- Last gear of a small actuator; it turns the lead screw.
- Datum: rear face of the frame, on the screw's axis.
- Shaft: a 2.98 mm journal that ends 9.5 mm behind the datum.
- Ball bearing at the datum: its flange stands 0.6 mm out, and its inner ring is 4.6 mm across. Only that ring may be touched.
- Mate: an acetal idler of 54 teeth, module 0.4, profile shift -0.3, on an axis 18.0 mm away. Its teeth lie 1.1 to 5.1 mm behind the datum.
- The screw must turn 1.5 times as fast as the idler.
- 19 mN m at about 2,800 rpm, both ways. The screw also pulls this gear toward the bearing with 48 N.
- 100 a year, dry inside a cover.

The speed ratio gives 54 / 1.5 = 36 teeth, which also fits the 18.0 mm centres: 0.4 × (36 + 54) / 2. The idler's shift of -0.3 is met with +0.3 here. At 7.2 mm radius the teeth carry only 2.6 N, so strength settles nothing. Brass hobs cleanly and runs well against acetal. The blank is turned first, then hobbed, with a 4 mm face.

The thrust shapes the front. A boss 4.4 mm across and 0.5 mm high meets the bearing's inner ring and keeps the gear off the flange. It has 8.1 mm² of area, so 48 N gives 6 MPa.

Torque and thrust both have to pass to the shaft. Behind the teeth is a hub, 8 mm across and 4 mm long, with a 1 mm cross hole for a pin through hub and journal. The hub ends 9.1 mm behind the frame, still on the journal.

CAD program (build123d, mm):

```python
"""Screw gear.

The origin is on the axis at the rear face of the teeth, 5.1 mm behind the datum; Z runs toward the bearing.
FLOOR_X and GEAR_X are places along the actuator, on a scale that has the datum at -81.5.
"""

import math
from build123d import *

FLOOR_X = (-81.5, -3)
MODULE = 0.4
WHEEL_Z = 36
SHIFT = 0.3
BACKLASH = 0.05
FACE = 4
GEAR_X, HUB_D, HUB_L, WHEEL_PIN, WHEEL_BOSS_D = -82.6, 8, 4, 1, 4.4  # front face of the gears
JOURNAL = 3
BEARING_FLANGE_T = 0.6
WHEEL_BOSS = FLOOR_X[0] - BEARING_FLANGE_T - GEAR_X
ON_FLOOR, HANGING = (Align.CENTER, Align.CENTER, Align.MIN), (Align.CENTER, Align.CENTER, Align.MAX)


def polar(radius, angle):
    return radius * math.cos(math.radians(angle)), radius * math.sin(math.radians(angle))


def tip_diameter(teeth, shift):
    return MODULE * (teeth + 2 + 2 * shift)


def spur(teeth, shift):
    """Involute teeth of 20 degrees, the first one on X."""
    pressure, pitch, tip = math.radians(20), MODULE * teeth / 2, tip_diameter(teeth, shift) / 2
    base, root = pitch * math.cos(pressure), tip - 2.25 * MODULE
    involute = lambda angle: math.tan(angle) - angle
    thick = MODULE * (math.pi / 2 + 2 * shift * math.tan(pressure)) - BACKLASH
    half = lambda r: math.degrees(thick / (2 * pitch) + involute(pressure) - involute(math.acos(min(base / r, 1))))
    radii, edges = (root, (root + tip) / 2, tip), []
    for middle in (360 * k / teeth for k in range(teeth)):
        rising, falling = [polar(r, middle - half(r)) for r in radii], [polar(r, middle + half(r)) for r in radii[::-1]]
        edges += [Edge.make_three_point_arc(*rising), Edge.make_three_point_arc(rising[-1], polar(tip, middle), falling[0]), Edge.make_three_point_arc(*falling),
                  Edge.make_line(falling[-1], polar(root, middle + 360 / teeth - half(root)))]
    return Face(Wire(edges))


with BuildPart() as gear:
    extrude(spur(WHEEL_Z, SHIFT), FACE)
    Cylinder(HUB_D / 2, HUB_L, align=HANGING)
    Cylinder(WHEEL_BOSS_D / 2, FACE + WHEEL_BOSS, align=ON_FLOOR)  # bears on the inner ring only
    Cylinder(JOURNAL / 2, 3 * FACE, mode=Mode.SUBTRACT)
    with Locations((0, 0, -HUB_L / 2)):
        Cylinder(WHEEL_PIN / 2, 2 * HUB_D, rotation=(0, 90, 0), mode=Mode.SUBTRACT)

result = gear.part
```
